Under the front of a centrifuge this bracket guides the lid latch, ends its stroke and holds the lid switch. The datum is the midpoint between two housing bosses, 28 mm apart, whose ends with 2.4 mm pilot holes face down.

The latch's flat back is 4 mm in front and must stop after 3 mm. Its two runners, 7.5 to 9.5 mm either side of the middle, slide in the plane of the boss ends to 8 mm behind. A spring 7.5 mm across, centred 7 mm above that plane, pushes rearward with up to 3.5 N; a hard finger press may add 30 N at the stop.

The switch is 20 × 10 × 6.4 mm, its rear face 1.3 mm in front and its underside 8 mm below the plane. Its two 2.4 mm holes are 5 mm below, 24 and 33.5 mm to the left. The machine runs on mains. Annual quantity: 20,000.

Inside a mains-powered machine I use ABS V0, moulded with one slide for the switch's seat.

A 2 mm floor, 36 × 19 mm, screws up against the bosses, so its top is the plane on which the runners slide. From it rises a wall 14 mm wide and 14 mm high, which passes between the runners. Its front face seats the spring and stops the latch after 3 mm.

Finger and spring together, 33.5 N at 7 mm up, would bend the wall alone with 235 N mm, about 24 MPa at its 2 mm thick root. That is over half of what ABS bears, so two ribs 11.3 mm high back it up.

An arm reaches left to the switch. Two blocks hang below it with 1.7 mm pilots, 7.8 mm deep, for screws through the switch's own holes. Latch and switch thus share one piece, and the switch can be fitted at the bench.

CAD program (CadQuery, mm):

```python
"""Latch guide. Its origin is in the plane of the boss ends, 1 mm in front of the midpoint between the bosses; Y points rearward, Z up."""

from math import radians, tan
import cadquery as cq

stroke = 3
latch_y = -78
latch_t = 2
latch_w = 19
guide_z = 32
guide_t = 2
guide_y = latch_y + latch_t + stroke
guide_screws = [(-14, -72), (14, -72)]
plunger_at = (-31.3, -76.5)
switch_z = 24
switch_t = 6.4
switch_offset = 2.5
switch_hole_z = 3
switch_holes = [switch_offset + s * 9.5 / 2 for s in (-1, 1)]  # a V4 micro switch's, from its button
clear = 3.3


def pad(at, w, l, z0, z1, taper):
    """A drafted rib or pocket: w by l at z0, wider toward z1."""
    grow = abs(z1 - z0) * tan(radians(taper))
    return (
        cq.Workplane("XY", origin=(*at, z0))
        .rect(w, l)
        .workplane(offset=z1 - z0)
        .rect(w + 2 * grow, l + 2 * grow)
        .loft(ruled=True)
    )


def prism(points, x0, x1):
    """A side profile (y, z), drawn along X."""
    return cq.Workplane("YZ", origin=(x0, 0, 0)).polyline(points).close().extrude(x1 - x0)


def switch_pilot(x):
    # In the guide, for the lid switch's screws
    at = (plunger_at[0] + x, plunger_at[1] - guide_y, switch_z + switch_hole_z - guide_z)
    return cq.Workplane("ZX", origin=at).circle(1.8 / 2).extrude(11, taper=0.5)


# The latch slides on its floor, its wall seats the spring and ends the stroke, and its arm carries the lid switch
face, back, low = plunger_at[1] + switch_t / 2 - guide_y, 9.5, switch_z + 0.5 - guide_z
end = plunger_at[0] + switch_holes[0] - 3

arm = (
    cq.Workplane("XY", origin=(0, 0, -guide_t))
    .center(end / 2, (face + back) / 2)
    .rect(-end, back - face)
    .extrude(guide_t)
)
guide = (
    cq.Workplane("XY", origin=(0, 0, -guide_t))
    .rect(36, 2 * back)
    .extrude(guide_t)
    .edges("|Z")
    .fillet(3)
    .union(arm)
    .faces(">Z")
    .workplane(origin=(0, 0, 0))
    .pushPoints([(x, y - guide_y) for x, y in guide_screws])
    .hole(clear)
)

guide = guide.union(pad((0, 1), latch_w - 5, 1.8, 14, 0, 0.5))
for x in (-5, 5):
    gusset = prism([(1, 0), (8, 0), (1, 13)], -10, 10).intersect(pad((x, 4), 1, 10, 13, 0, 0.5))
    guide = guide.union(gusset)

guide = guide.union(pad((end / 2 + 8, back - 1), 15 - end, 1.4, low, -guide_t, 0.5))
for x in switch_holes:
    behind_switch = cq.Workplane("XY", origin=(plunger_at[0] + x, face, low)).box(
        10, back, 10, centered=(True, False, False)
    )
    rib = pad((plunger_at[0] + x, back / 2 - 1), 4.6, back, low, -guide_t, 0.5)
    guide = guide.union(rib.intersect(behind_switch))

for x in switch_holes:
    guide = guide.cut(switch_pilot(x))

result = guide
```
